- Holds a lamp on the frame of an underwater vehicle and lets the crew aim it by hand: freely about the mounting bolt, and by 10° each way about the lamp's own pivots.
- Lamp: a body 76 mm in diameter with an M6 thread on each side, on one cross axis (the datum). Behind that axis the body reaches 30 mm back. Its head, 92 mm across, starts 18 mm in front and ends 55 mm in front, with a 3 mm chamfer round its rim.
- Mount: a flat face with one M8 screw, whose end stands up to 15.4 mm out of the face. A lock nut 9.2 mm high goes on it.
- Lamp and plug weigh 0.95 kg; allow for 3 g when the vehicle is snatched from the water.
- Sea water to 2,000 m.
- 36 a year.

A stirrup does this with one piece: two arms for the M6 pivots, and a back with one hole for the M8. Loosen either and the lamp turns about that axis.

I laser-cut it from 3 mm stainless 316 and bend it twice, with 3 mm inside radii. The arms stand 76 mm apart, to suit the lamp's body. The strap is 24 mm wide and its ends are rounded about the pivots.

The back's outer face lies 55 mm from the pivot axis. That distance is set by the screw, whose end comes within 1.6 mm of the lamp when it points straight ahead. The lamp can then turn about 11° each way before it touches.

At 3 g the lamp pulls with 28 N. On a 52 mm lever that is 1.5 N m. Beside the 9 mm hole, 15 × 3 mm of strap remain, and the stress is 65 MPa.

The model, in CadQuery:

```python
"""Lamp bracket. A stirrup round the lamp's pivot; its back lies at x = LAMP_REACH."""

import cadquery as cq

LAMP_R = 38
LAMP_REACH = 55
LAMP_SHEET = 3
LAMP_STRAP = 24
CLEAR = {3: 3.4, 4: 4.5, 5: 5.5, 6: 6.6, 8: 9, 10: 11, 12: 13.5, 16: 17.5}
BOTH = (-1, 1)


def block(length, width, radius):
    """A block from x = 0, as wide as the strap, with its far corners rounded."""
    return (
        cq.Workplane("XY")
        .box(length, width, LAMP_STRAP, centered=(False, True, True))
        .edges("|Z and >X")
        .fillet(radius)
    )


inner, outer = LAMP_R, LAMP_R + LAMP_SHEET
back = LAMP_REACH - LAMP_SHEET
bracket = block(LAMP_REACH, 2 * outer, 2 * LAMP_SHEET).cut(block(back, 2 * inner, LAMP_SHEET))
for s in BOTH:
    ear = cq.Workplane("XZ", origin=(0, s * outer, 0)).circle(LAMP_STRAP / 2).extrude(s * LAMP_SHEET)
    bracket = bracket.union(ear)

bracket = bracket.cut(cq.Workplane("XZ").circle(CLEAR[6] / 2).extrude(outer, both=True))
bracket = bracket.cut(cq.Workplane("YZ", origin=(back, 0, 0)).circle(CLEAR[8] / 2).extrude(LAMP_SHEET))

result = bracket
```
